- Carrying handle for the left wall of a closed wafer pod. It also leads static charge from the roof to the base plate.
- Datum, in mm: wafers' axis, y towards the door, z up from the base plate's underside.
- Base plate: two posts at x -176, y 31 and -38, tops at z 20. Thread-forming 3.5 mm screws stand 11.4 out of them.
- Wall lug, z 294 to 308: a D-shaped hole about 23 wide, centred on y 38 and reaching x -188.5. The handle enters from below.
- A grounding strip's fork, 1.5 thick, lies on the lug and grips a 3 mm wall at y 47.7.
- The pod's wall is at x -166. Stay within x -230 and leave room for fingers.
- One hand may lift the whole pod, held level: 80 N upward.
- Washed in pure water, dried at 60 °C.
- 30,000 a year.

The handle must carry 80 N and conduct, so it is one injection moulding in PC ESD, from the strip at the top to the posts below.

The grip's centre is at x -197, which leaves 19 mm for fingers behind its thickest part. That puts the pull 23 mm outside the strap's foot. The strap is 4 mm thick and about 40 wide at its lower bend: 80 x 23 / (40 x 4² / 6) = 17 MPa, without counting the two ribs there. A pod left to hang from one grip tips and pulls outward; that case needs a test.

The grip is up to 24 mm thick and would sink if solid. Slots from both sides leave a 3.4 mm web with ribs at a pitch of 6.8.

A guard about 3 mm thick joins the grip to a hollow spigot, 22 wide, which slides up into the lug. It stands 2 mm above the lug, so the fork can grip its 3 mm wall. The foot's two bosses have pilot holes 12 deep for the 11.4 mm of screw.

The part in CadQuery (millimetres):

```python
"""Left handle."""

import math
import cadquery as cq

DRAFT = 1
PILOT_D = 2.9
RIB_TOP = 314.5
LUG_Y, LUG_Z, LUG_H = 38, 294, 14
POST_Z = 20
HANDLE_X, HANDLE_T, HANDLE_YS, GRIP_X = 176, 4, (31, -38), 197
GRIP = [(154, -13, 9, 20), (185, -4, 12, 21), (220, 17, 11, 18), (255, 37, 8.5, 12)]  # z, y, half thickness, half width
GRIP_SLOTS, GRIP_PITCH = 14, 6.8
SPIGOT_IN, SPIGOT_OUT, SPIGOT_W, SPIGOT_TOP = 167.5, 188, 22, LUG_Z + LUG_H + 2  # proud of its lug for the strip's fork
STRAP = [(174, POST_Z), (174, 114, 11), (GRIP_X, 128, 14), (GRIP_X, 157)]  # middle line: x, z, bend radius
GUARD_PLAN = [(SPIGOT_IN, 21), (207, 23, 9), (207, 50, 6), (SPIGOT_IN, 68)]
GUARD_UNDER = [(SPIGOT_IN, 259), (180, 258.5, 3), (186, 253, 6), (GRIP_X, 252.5), (210, 252.8)]
GUARD_TOP = [(210, 255.5), (187.5, 256.2, 3), (181.5, 261.8, 6), (SPIGOT_IN, 262.3)]


def outline(points):
    """A sketch through the points; a third number rounds that corner."""
    sketch = cq.Sketch().polygon([p[:2] for p in points + points[:1]])
    for p in points:
        if len(p) == 3:
            sketch = sketch.vertices(cq.selectors.NearestToPointSelector((p[0], p[1], 0))).fillet(p[2]).reset()
    return sketch


def slab(points, y=0, half=80):
    """An (x, z) outline, half thick to either side of y."""
    return cq.Workplane("XZ", origin=(0, y + half, 0)).placeSketch(outline(points)).extrude(2 * half)


def turned(profile):
    """A solid of revolution about Z from (radius, z) points."""
    return cq.Workplane("XZ").placeSketch(outline(profile)).revolve(360, (0, 0, 0), (0, 1, 0))


def peg(d, root, end, draft=DRAFT):
    """A round boss or cored hole, d across at its root."""
    return turned([(0, root), (d / 2, root), (d / 2 - abs(end - root) * math.tan(math.radians(draft)), end), (0, end)])


def pilot(mouth, floor):
    """The cored hole for a thread-forming screw."""
    return peg(PILOT_D, mouth, floor, 0.5)


def spigot_plan(grow, inner):
    """The D section of a handle's spigot, grown all round, from x = inner outward."""
    half, out = SPIGOT_W / 2 + grow, SPIGOT_OUT + grow
    wide = half + (out - inner) * math.tan(math.radians(DRAFT))
    return outline([(inner, LUG_Y - wide), (out, LUG_Y - half, half - 2), (out, LUG_Y + half, half - 2), (inner, LUG_Y + wide)])


def strap_side(shift):
    """A face of the handle's S-shaped strap, so far outside its middle line."""
    (x0, z0), (x1, z1, r1), (x2, z2, r2), (x3, z3) = STRAP
    drop = shift * math.tan(math.atan2(x2 - x1, z2 - z1) / 2)
    return [(x0 + shift, z0), (x1 + shift, z1 - drop, r1 - shift), (x2 + shift, z2 - drop, r2 + shift), (x3 + shift, z3)]


def spigot_hollow():
    return cq.Workplane("XY", origin=(0, 0, 250)).placeSketch(spigot_plan(-3, SPIGOT_IN - 1)).extrude(RIB_TOP - 250)


def make_right_handle():
    (low, low_y, *_), (high, high_y, *_) = GRIP[0], GRIP[-1]

    # Cored from both sides down to a web; a spine crosses the outer slots
    spine = (
        cq.Workplane("YZ", origin=(GRIP_X, 0, 0))
        .placeSketch(outline([(low_y - 11, low), (low_y - 6.5, low), (high_y - 3.5, high), (high_y - 8, high)]))
        .extrude(15, taper=DRAFT)
    )
    sections = [
        cq.Wire.makeEllipse(thick, wide, cq.Vector(GRIP_X, y, z), cq.Vector(0, 0, 1), cq.Vector(1, 0, 0))
        for z, y, thick, wide in GRIP
    ]
    grip = cq.Workplane(obj=cq.Solid.makeLoft(sections)).intersect(
        slab([(GRIP_X - 15, low + 3), (GRIP_X, low + 2), (GRIP_X + 15, low + 3), (GRIP_X + 15, high - 1), (GRIP_X - 15, high - 1)])
    )
    for s in (1, -1):
        for z in [low + 7.5 + GRIP_PITCH * k for k in range(GRIP_SLOTS)]:
            web, out = GRIP_X + s * 1.7, GRIP_X + s * 14
            slot = slab([(web, z - 1.5), (out, z - 2), (out, z + 2), (web, z + 1.5)])
            grip = grip.cut(slot.cut(spine) if s > 0 else slot)

    guard = (
        cq.Workplane("XY", origin=(0, 0, 250))
        .placeSketch(spigot_plan(0, SPIGOT_IN))
        .extrude(SPIGOT_TOP - 250)
        .cut(slab([(160, 260), (180, 260), (194, 249), (160, 249)]))
        .union(slab(GUARD_UNDER + GUARD_TOP))
        .intersect(cq.Workplane("XY").placeSketch(outline(GUARD_PLAN)).extrude(RIB_TOP))
        .cut(spigot_hollow())
    )

    # Forked foot and strap
    fork = [(46, 10), (46, 65, 150), (32, 108), (13, 116, 6), (12, 138, 30), (3, 160), (-29, 160), (-27, 114),
            (-53, 70, 100), (-53, 10), (-27, 10), (-25, 60, 20), (17, 60, 20), (20, 10)]
    part = slab(strap_side(HANDLE_T / 2) + strap_side(-HANDLE_T / 2)[::-1]).intersect(
        cq.Workplane("YZ", origin=(170, 0, 0)).placeSketch(outline(fork)).extrude(32, taper=DRAFT)
    )
    for y in (-17, 8):
        part = part.union(slab([(175, 103), (185, 107, 6), (186, 121), (177, 114.5)], y, 1.3))
    part = part.union(grip).union(guard)

    # Domed bosses, cored from below and from behind
    boss = turned([(0, 0), (9, 0), (9, 30, 8.5), (0, 30)])
    cores = [
        turned([(3.5, 0), (7, 0), (6.8, 12.5), (3.7, 12.5)]),
        pilot(0, 12),
        peg(12, -10, 5).rotate((0, 0, 0), (0, 1, 0), 90).translate((0, 0, 20.5)),
    ]
    for y in HANDLE_YS:
        foot = (HANDLE_X, y, POST_Z)
        part = part.union(boss.translate(foot))
        for core in cores:
            part = part.cut(core.translate(foot))
    return part


result = make_right_handle().mirror("YZ")
```
